Screw jacks bend a robot's elbows and nod its head. This link joins the jack's travelling nut to the joint's lever; 60 a year.

z starts at the nut's far face. The nut has a flange of 22 from z 1.5 to 5, with 3.5 mm holes on a 16 circle, and a collar of 10.2 from there to z 15. The 8 mm screw turns inside and reaches z 48 when the jack is shortest. The lever holds a fixed 5 mm pin at z 78, across a slot 20 wide, and the link swings on it.

The joint's peak of 18 N m acts on a lever of 14.9 mm at its worst: 1.2 kN, pull or push. The nut must be replaceable.

The screw has to disappear into the link, so it is a tube for most of its length. The bore is 10.5 and 50 deep from the foot at z 5. It clears the nut's collar, and ends at 55, with 7 to spare beyond the screw.

Outside, the rod is 13, which leaves a wall of 1.25: 46 mm² for 1.2 kN, or 26 MPa. Aluminium 6061-T6 carries that easily and is quick to turn. In the lever's slot, 13 mm leaves 3.5 free on each side.

The foot is a flange of 22 x 6 that matches the nut's. Two M3 threads through it take the screws, so a worn nut comes off by itself.

The far end stays solid round the pin. Its hole is reamed to 5.1, since the rod turns on a pin that the lever holds fast. The rod ends at z 83, with its edge bevelled.

CAD program (CadQuery, mm):

```python
"""Jack rod."""

import cadquery as cq

JACK_PIN_HOLE = 5.1
JACK_ROD = 78
NUT_HOLES = 16
JACK_ROD_BLANK = ((22, 5), (22, 11), (13, 11), (13, JACK_ROD + 4), (11, JACK_ROD + 5))

ROD_BORE = (10.5, 50)


def make_jack_rod():
    """Its origin is the far end of the nut."""
    foot = JACK_ROD_BLANK[0][1]
    top = JACK_ROD_BLANK[-1][1]
    d, depth = ROD_BORE

    # A blind hole with its drill's point.
    bore = [(0, foot + depth + 0.3 * d), (d / 2, foot + depth), (d / 2, foot)]
    outside = [(diameter / 2, z) for diameter, z in JACK_ROD_BLANK]
    jack_rod = (
        cq.Workplane("XZ")
        .polyline([*outside, (0, top), *bore])
        .close()
        .revolve(360, (0, 0, 0), (0, 1, 0))
    )

    nut_holes = (
        cq.Workplane("XY", origin=(0, 0, foot))
        .pushPoints([(NUT_HOLES / 2, 0), (-NUT_HOLES / 2, 0)])
        .circle(3 / 2)
        .extrude(6)
    )
    pin_hole = (
        cq.Workplane("XZ", origin=(0, 0, JACK_ROD))
        .circle(JACK_PIN_HOLE / 2)
        .extrude(10, both=True)
    )
    return jack_rod.cut(nut_holes).cut(pin_hole)


result = make_jack_rod()
```
